- The pin on which a forked lever swings on the post of a candle stand.
- Stack along its axis, from the front: strip 2.5 mm thick with a 5.7 mm hole; a gap of 10.8 mm that holds the 10 mm post, bored 5.8 mm; strip 2.5 mm thick with a 4.2 mm hole.
- It is fixed for good from the rear, and must not squeeze the strips onto the post.
- Play in the post: 0.2 to 0.4 mm on diameter.
- Worst load: 470 N across the post, when the lever is pulled hard against its stop.
- 7,000 swings without oil, in soot.
- The front end is at eye level and should look hand-worked.
- One per stand, 200 a year.

A plain rivet would draw the fork shut as its tail is hammered, so this one has a shoulder. It is turned from S235, which is soft enough to set cold.

The 5.5 mm shank is 13.3 mm long: the front strip plus the gap. It stops against the inside of the rear strip. Only a 4 mm end passes through, and it is spread to 6.4 mm across behind. The fork keeps its 10.8 mm, and the post's hole has 0.3 mm of play.

For bending, each strip carries 235 N. With the load spread over the post's 10 mm, the moment is 235 × (6.65 − 2.5) = 975 N mm. Over 16.3 mm³ that is 60 MPa.

The head is 8.5 mm across and 4 mm high. Five facets milled at 30 degrees give it the look of a hammered rose head.

The part in FreeCAD (millimetres):

```python
"""Pivot rivet."""

import FreeCAD as App
import Part
from FreeCAD import Vector

PEEN_WIDE, PEEN_HIGH = 1.6, 0.5  # a hammered tail, in shank diameters; it is waxed over once set
POST_W = 10
STRIP_T = 2.5
FORK_GAP = POST_W + 0.8
FORK_W = FORK_GAP + 2 * STRIP_T
PIN_D = 5.5
RIVET_D, HEAD_D = 4, 8.5
PIVOT_HEAD_H = 4
FACETS, FACET_ANGLE, FACET_IN = 5, 30, 1.5


def peened(d, grip):
    """A shank that goes down through grip and is hammered over below it."""
    shank = Part.makeCylinder(d / 2, grip, Vector(0, 0, -grip))
    tail = Part.makeCone(
        d / 2, PEEN_WIDE * d / 2, PEEN_HIGH * d, Vector(0, 0, -grip - PEEN_HIGH * d)
    )
    return shank.fuse(tail)


def shoulder_rivet(head_h):
    head = Part.makeCylinder(HEAD_D / 2, head_h)
    pin_l = FORK_W - STRIP_T
    pin = Part.makeCylinder(PIN_D / 2, pin_l, Vector(0, 0, -pin_l))
    return head.fuse(pin).fuse(peened(RIVET_D, FORK_W)).removeSplitter()


rivet = shoulder_rivet(PIVOT_HEAD_H)
facet = Part.makeBox(2 * HEAD_D, 2 * HEAD_D, HEAD_D)
facet.translate(Vector(-HEAD_D, -HEAD_D, 0))
facet.rotate(Vector(0, 0, 0), Vector(0, 1, 0), FACET_ANGLE)
facet.translate(Vector(FACET_IN, 0, PIVOT_HEAD_H))
for k in range(FACETS):  # a rose head
    rivet = rivet.cut(facet.rotated(Vector(0, 0, 0), Vector(0, 0, 1), 360 / FACETS * k))

result = rivet
Part.show(result)
```
